- Job: the top half of a clamp that holds a drone's arm tube in the body.
- The tube is 35 mm outside with a 1.5 mm wall. Its axis lies 21.5 mm below the underside of the top plate.
- The lower half carries M4 threads 22 mm each side of the axis. Bolts come down through 4.5 mm holes in the 2.5 mm top plate.
- Each arm has two clamps, 44 mm apart. At the inner one, the plate has a 4.5 mm hole over the tube's axis and the tube a 4.2 mm hole in its top. The arm must neither turn nor slide there.
- At full thrust a clamp takes up to 1.2 kN, up or down.
- Twelve per aircraft, 2,400 a year.

The clamp must grip a thin tube without play and pass 1.2 kN to the plate. I mill it from 6061 as a 10 mm slice: the profile is one outline, and the holes are drilled in a jig.

The half is 21.2 mm high, 0.3 mm short of the tube's axis. With a matching lower half the gap is 0.6 mm, so the bolts squeeze the tube before the halves meet. Over its 35 x 10 mm projected area the load is only 3.4 MPa. Above the tube 4 mm of metal remains.

A width of 53 mm leaves 2.25 mm on both sides of each 4.5 mm bolt hole. A central M4 thread runs through the crown. At the inner clamp a screw passes through it into the tube's hole and locks the arm against turning and sliding. Every piece has this thread, so one part serves both positions.

The part in CadQuery (millimetres):

```python
"""Upper clamp."""

import cadquery as cq

CLEAR = {3: 3.4, 4: 4.5, 5: 5.5, 6: 6.6}
DECK = 43
CLAMP_WIDTH = 53
CLAMP_THICK = 10
CLAMP_BOLT = 22
CLAMP_GAP = 0.3
INNER_D = 35


def root_clamp(*holes):
    """Half of a tube clamp. The tube lies along z; the back, at +y, bears on a plate."""
    part = (
        cq.Workplane("XY", origin=(0, CLAMP_GAP, 0))
        .box(CLAMP_WIDTH, DECK / 2 - CLAMP_GAP, CLAMP_THICK, centered=(True, False, True))
        .cut(cq.Workplane("XY").circle(INNER_D / 2).extrude(CLAMP_THICK, both=True))
    )
    for x, d in holes:
        part = part.cut(cq.Workplane("XZ").center(x, 0).circle(d / 2).extrude(-DECK))
    return part


result = root_clamp((CLAMP_BOLT, CLEAR[4]), (-CLAMP_BOLT, CLEAR[4]), (0, 4))
```
